The dome of a satellite's pressurised hull has an 800 mm hole at its crown. Through it a fitter must reach in to connect leads and pipes, and the leads must also leave it gas-tight. Design the frame that closes the hole down to a manhole.

- Dome: 8 mm aluminium, weldable.
- Hatch: flat, 656 mm diameter, with sixteen M6 clearance holes on a 312 mm radius. It comes off for service.
- Manhole: at least 500 mm clear.
- Thirteen weld-in feed-throughs with 30 mm bodies and 64 mm flanges, at azimuths 0, 45, 80, 100, 135, 160, 180, 200, 225, 260, 280, 315 and 340°. They stay in place when the hatch is off.
- 1 bar inside, vacuum outside.

One a year.

A flat ring of 5052-H32 is cut from 20 mm plate and welded over the dome's hole, which its 430 mm radius overlaps by 30 mm. It is then faced to 19 mm, because welding distorts it and the hatch needs a true face.

With no stiffness counted from hatch or dome, the gas bends the 150 × 19 mm ring with about 570 N m. Where a feed-through's 30 mm hole cuts the ring, 120 mm of its width are left. That is 570,000/(120 × 19²/6) = 79 MPa on average and nearly 100 MPa at the bore, which lies well away from the welds. Round the feed-throughs, welding softens the metal until it yields at about 65 MPa, so it may give a little there; but even a wholly soft section carries 65 × 120 × 19²/4 = 704,000 N mm, or about 700 N m, before it folds.

The manhole is 560 mm wide. Round it runs a groove for a 5 mm cord, 6.5 mm wide and 4 mm deep, which squeezes the cord 20%. The sixteen M6 threads lie outside that seal but above the gas, so they are blind: 12 mm of thread in 19 mm of plate.

The feed-throughs sit on a 365 mm radius. Their flanges then start at 333 mm, 5 mm clear of the hatch, and end inside the dome's hole.

The model, in CadQuery:

```python
"""Feed plate. It frames the manhole, through which leads and pipes are plugged to the feed-throughs. Azimuths count from -y toward +x; z points out of the hull."""

from math import cos, radians, sin, tan
import cadquery as cq

PITCH = {3: 0.5, 4: 0.7, 5: 0.8, 6: 1, 8: 1.25, 12: 1.25, 16: 2, 20: 2.5, 24: 3}  # M12 is the fine thread
GLAND_W = 6.5
GLAND_DEPTH = 4
FEED_PLATE_R = 430
FACED_T = 19
MANHOLE_R = 280
HATCH_SEAL_R = 289
HATCH_BOLT_R = 312
HATCH_BOLTS = 16
FEED_HOLE = 30
DOME_FEED_R = 365
DOME_FEEDS = (0, 45, 80, 100, 135, 160, 180, 200, 225, 260, 280, 315, 340)


def sind(a):
    return sin(radians(a))


def cosd(a):
    return cos(radians(a))


def polar(r, azimuth):
    return r * sind(azimuth), -r * cosd(azimuth)


def circle_of(r, count, first=0):
    return [polar(r, first + 360 * k / count) for k in range(count)]


def tapped(m, spots, z, depth, spare=3):
    """Blind threads, drilled some pitches deeper."""
    core, end = (m - PITCH[m]) / 2, depth + spare * PITCH[m]
    drill = (
        cq.Workplane("XZ")
        .polyline([(0, 0), (m / 2, 0), (m / 2, -depth), (core, -depth), (core, -end), (0, -end - core / tan(radians(59)))])
        .close()
        .revolve(360, (0, 0), (0, 1))
        .val()
    )
    return (
        cq.Workplane("XY", origin=(0, 0, z))
        .pushPoints(spots)
        .eachpoint(lambda loc: drill.moved(loc), useLocalCoordinates=True)
    )


HATCH_SPOTS = circle_of(HATCH_BOLT_R, HATCH_BOLTS)

plate = cq.Workplane("XY").circle(FEED_PLATE_R).circle(MANHOLE_R).extrude(FACED_T)

# The groove of an O-ring in a face that looks up, then the feed holes
plate = (
    plate.faces(">Z")
    .workplane(origin=(0, 0, 0))
    .circle(HATCH_SEAL_R + GLAND_W)
    .circle(HATCH_SEAL_R)
    .cutBlind(-GLAND_DEPTH)
    .pushPoints([polar(DOME_FEED_R, a) for a in DOME_FEEDS])
    .hole(FEED_HOLE)
)

result = plate.cut(tapped(6, HATCH_SPOTS, FACED_T, 12))
```
